Fingers push this knob to lock a drawer and pull it to release the lock and then draw the drawer out, with up to 90 N on one knob. It slides in a split sleeve with a 5.2 mm bore whose front face is 1.6 mm in front of the drawer's face; 10.2 to 10.8 mm behind that face the sleeve's two spring jaws stand 3.2 mm apart, and they must be spread by at least 0.6 mm each when the knob is in, relax when it is out, and never let it fall free. The stroke is 4 mm, a neighbouring screw head limits the knob to 18 mm in diameter, and indoor racks take 10,000 a year.

Every feature is turned about one axis, so a two-plate mould parted along that axis forms it without side cores. Polycarbonate is stiff enough to spread the jaws and tough enough for the pull.

From the tip, a 4.7 mm bead overlaps the jaws by 0.75 mm a side and keeps the plunger captive. Behind it, a 2.6 mm groove lets the jaws relax when the knob is out; 90 N there is 17 MPa. A ramp of about 30 degrees leads up to the 5 mm shank, and a 4.5 mm waist then drops between the jaws, holds each of them out by 0.65 mm and keeps the knob in.

The 6 mm neck is larger than the bore, so its shoulder ends the stroke on the sleeve's face. The knob is 15.5 mm across and leaves about 7 mm behind its rim for fingertips when pushed in.

The model, in CadQuery:

```python
"""Latch plunger. Drawn pulled out: the grommet's jaws lie over the groove with room to fold in, and the end bead keeps it captive."""

import cadquery as cq

LATCH_TRAVEL = 4
KNOB_D, KNOB_Y, NECK_D = 15.5, -15, 6
GROMMET_T = 1.6
PRONG_L = 10.8
CHEEK_L = 5
RAMP_Y = 8.2
JAW_Y = 10.2
SHANK_D, DETENT_D, GROOVE_D, BEAD_D = 5, 4.5, 2.6, 4.7
BEAD_Y, TIP_Y = PRONG_L + 0.1, 13.5

shoulder, rim, seat = -GROMMET_T - LATCH_TRAVEL, KNOB_Y + 1, BEAD_Y - LATCH_TRAVEL
shank, detent, groove, bead = SHANK_D / 2, DETENT_D / 2, GROOVE_D / 2, BEAD_D / 2
face_r, face_h = KNOB_D / 2 - 0.5, rim - KNOB_Y
dome_r = (face_r**2 + face_h**2) / (2 * face_h)  # domed knob face, square to the axis

result = (
    cq.Workplane("XY")
    .moveTo(0, KNOB_Y)
    .radiusArc((face_r, rim), -dome_r)
    .threePointArc((KNOB_D / 2, rim + 0.7), (face_r, rim + 1.4))
    .lineTo(NECK_D / 2 + 1.5, rim + 1.6)
    .radiusArc((NECK_D / 2, rim + 3.1), 1.5)
    .polyline(
        [
            (NECK_D / 2, shoulder), (shank, shoulder), (shank, CHEEK_L - 0.3),
            (detent, CHEEK_L + 0.1), (detent, seat), (shank, seat + 0.3), (shank, RAMP_Y),
            (groove, JAW_Y + 0.1), (groove, BEAD_Y), (bead, BEAD_Y), (bead, BEAD_Y + 0.6),
            (1.2, TIP_Y), (0, TIP_Y),
        ],
        includeCurrent=True,
    )
    .close()
    .revolve(360, (0, 0, 0), (0, 1, 0))
)
```
